On a measuring stage, a 9.96 mm steel rod carries the fine feed of the long slide. This part guides the rod on the lower plate and locks it; released, the rod slides freely for quick moves.

Datum: the rod's axis, x along it, y to the back, z up. The plate's front edge is at y = 18, with M4 threads at x = −12 and 63, z = 4. A reading head sits on this part at z = 10, from x = 19 to 88. Its M3 threads, 7 deep, are at x = 28 and 48, y = 10, and are reached from below.

The lock is a bought M5 thumbscrew with an 18 mm head, worked from the front. A fixed surface passes at z = −12. Moving parts come as near as x = −26 and x = 78; only an upright pin through the rod, 3 thick and 16 long, comes nearer, to x = −7. The slide's ball ways may run 0.1 out of line with the rod, and must not be forced. Yearly need: 150.

I mill it from a cast iron block, since a steel rod slides well on iron with little oil, and black it. The body is 61 long, a long guide for a 10 mm rod, and 20 high, which puts its top at z = 10 for the reading head and its bottom 2 clear of the surface below.

The bore is 10.2. That gives the rod 0.24 of play, so it can lie 0.12 off centre either way and the ball ways alone guide the slide.

Ears 6 thick at the back take the two M4 screws outside the body. The lock's thread is at x = 9: its 18 mm head then ends at x = 18, just short of the reading head. From below, two 3.4 holes are counterbored 5 deep. They leave 15 of iron, so M3 x 20 screws reach 5 into the head's threads.

CAD program (OpenSCAD, mm):

```openscad
// Rod clamp.

$fn = 96;

// holes for metric screws
CLEAR_3 = 3.4;
CLEAR_4 = 4.5;

PLATFORM_Z = 1210;
PLATE_T = 12;
WAY_GAP = 10;
STAGE_Y = -5;
SADDLE_Z = PLATFORM_Z + WAY_GAP;
SADDLE = [254, 150];
SADDLE_FRONT = STAGE_Y - SADDLE[1] / 2;
ROD_Y = -98;
ROD_Z = 1222;
ROD_D = 10;
BLOCK_X = [-5, 56];
BLOCK_SCREWS_X = [-12, 63];
ROD_LOCK_X = 9;
X_HEAD_SCREWS = [[28, 10], [48, 10]];
ROD_FLOAT = 0.2; // the rod's play in its clamp, which takes up what the ways leave out of line

back = SADDLE_FRONT - ROD_Y;
level = SADDLE_Z + PLATE_T / 2 - ROD_Z;
eps = 0.01;

module block(x, y, z) {
    translate([x[0], y[0], z[0]])
        cube([x[1] - x[0], y[1] - y[0], z[1] - z[0]]);
}

module clamp() {
    difference() {
        union() {
            block(BLOCK_X, [-12, back], [-10, 10]);
            block([BLOCK_SCREWS_X[0] - 6, BLOCK_SCREWS_X[1] + 6], [back - 6, back], [-10, 10]);
        }

        // rod bore
        translate([BLOCK_X[0] - eps, 0, 0])
            rotate([0, 90, 0])
                cylinder(d = ROD_D + ROD_FLOAT, h = BLOCK_X[1] - BLOCK_X[0] + 2 * eps);

        // saddle screws
        for (x = BLOCK_SCREWS_X)
            translate([x, back + eps, level])
                rotate([90, 0, 0])
                    cylinder(d = CLEAR_4, h = 6 + 2 * eps);

        // rod lock screw
        translate([ROD_LOCK_X, 0, 0])
            rotate([90, 0, 0])
                cylinder(d = 5, h = 12 + eps);

        // head screws, counterbored from below
        for (p = X_HEAD_SCREWS)
            translate([p[0], p[1], -10 - eps]) {
                cylinder(d = CLEAR_3, h = 20 + 2 * eps);
                cylinder(d = 6.5, h = 5 + eps);
            }
    }
}

clamp();
```
